Six heated getter stacks, about 0.5 kg in all, stand every 60° from 0° on a 31 mm radius and need one common floor, which slides down inside shields of 17.4 mm inner radius round each stack. At each stack it takes M2 studs of 3 mm rods 14 mm inward and outward, alumina bushes with 4 mm necks 9.5 mm to either side, and live wires within 1.8 mm of the stack's axis; flat alumina seats cover the top. Below are M2.5 posts on a 38 mm radius at 0°, 120° and 240° and an M2.5 standoff at 22.6 mm, -30°; from the first stack's axis, a 1.5 mm sensor enters sideways at 15.5 mm, -81°, and its lug takes an M2 screw at 13.5 mm, -50°. It works in any position, in ultra-high vacuum beside a getter at up to 570 °C; 200 a year.

The floor has many holes but little load, so a flat plate does the work. I laser-cut it from 2 mm 316L, which bears the heat and the vacuum, then drill, countersink and tap it.

Its outline has six lobes of 16.8 mm radius, one under each stack. They pass the shields with 0.6 mm to spare.

The rod holes are 2.2 mm, so the shoulder of each 3 mm rod bears on steel and its nut clamps steel to steel. The bush holes are 4.4 mm and give the fired necks 0.2 mm of play all round. A 7 mm hole on each stack's axis keeps the steel 1.7 mm from the live heater wires.

The four M2.5 holes are countersunk from above, because the seats must lie flat over the screw heads. A notch 2.4 mm wide, open at the rim, lets the sensor slide in from the side, and a tapped M2 hole takes its lug. The middle has a 24 mm bore.

The part in build123d (millimetres):

```python
"""Deck. Carries the six stacks, with the heater links and the sensor's wires under it."""

from math import cos, radians, sin
from build123d import *

SCREWS = {2: (0.4, 2.4, 3.8, 4.6, 1.9), 2.5: (0.45, 2.9, 4.7, 5.6, 2.8), 3: (0.5, 3.4, 5.5, 6.4, 3.1)}
POST_M = 2.5
ROD_M = 2
STACKS = 6
STACK_R = 31
PLATE_T = 2
POST_R = 38
DECK_BORE, DECK_LEAD_HOLE, DECK_ROD_HOLE = 24, 7, 2.2
SEAT_R = 16.8
ROD_OFFSET = 14
TERMINAL_Y = 9.5
BUSH_HOLE = 4.4
SENSOR_R = 15.5
SENSOR_ANGLE = -81
SENSOR_NOTCH = 2.4
LUG_R = 13.5
LUG_ANGLE = -50
CLIP_R, CLIP_ANGLE = 22.6, -30  # its standoff hangs midway between two rod nuts and two terminals, clear of their socket


def polar(r, angle):
    return r * cos(radians(angle)), r * sin(radians(angle))


def circle_of(r, count, start=0):
    return [polar(r, start + 360 / count * k) for k in range(count)]


def on_stack(k, x, y):
    """A point of stack k, measured from the deck's centre."""
    p = Vector(STACK_R + x, y).rotate(Axis.Z, 360 / STACKS * k)
    return p.X, p.Y


POSTS = circle_of(POST_R, 3)
ROD_PLACES = [(ROD_OFFSET, 0), (-ROD_OFFSET, 0)]
TERMINALS = [(0, TERMINAL_Y), (0, -TERMINAL_Y)]
LUG = polar(LUG_R, LUG_ANGLE)
CLIP = polar(CLIP_R, CLIP_ANGLE)


def sensor_notch():
    with BuildSketch() as notch:
        with PolarLocations(SENSOR_R + SENSOR_NOTCH, 1, SENSOR_ANGLE):
            SlotCenterToCenter(2 * SENSOR_NOTCH, SENSOR_NOTCH)
    return notch.sketch


def countersunk(thread, places, z, from_below=False):
    """Countersunk screw holes in the piece that is being built."""
    _, hole, _, sink, _ = SCREWS[thread]
    with Locations([Location((x, y, z), (180 * from_below, 0, 0)) for x, y in places]):
        CounterSinkHole(hole / 2, sink / 2, PLATE_T, 90)


def deck_outline():
    with BuildSketch() as deck:
        Circle(STACK_R)
        with PolarLocations(STACK_R, STACKS):
            Circle(SEAT_R)
        fillet([v for v in deck.vertices() if Vector(v).length < STACK_R + SEAT_R / 2], PLATE_T / 2)
        Circle(DECK_BORE / 2, mode=Mode.SUBTRACT)
        with Locations((STACK_R, 0)):
            add(sensor_notch(), mode=Mode.SUBTRACT)
        with PolarLocations(STACK_R, STACKS):
            Circle(DECK_LEAD_HOLE / 2, mode=Mode.SUBTRACT)
            with Locations(TERMINALS):
                Circle(BUSH_HOLE / 2, mode=Mode.SUBTRACT)
            with Locations(ROD_PLACES):
                Circle(DECK_ROD_HOLE / 2, mode=Mode.SUBTRACT)
    return deck.sketch


with BuildPart() as deck:
    extrude(deck_outline(), PLATE_T)
    countersunk(POST_M, [*POSTS, CLIP], PLATE_T)
    with Locations(on_stack(0, *LUG)):
        Hole(ROD_M / 2)

result = deck.part
```
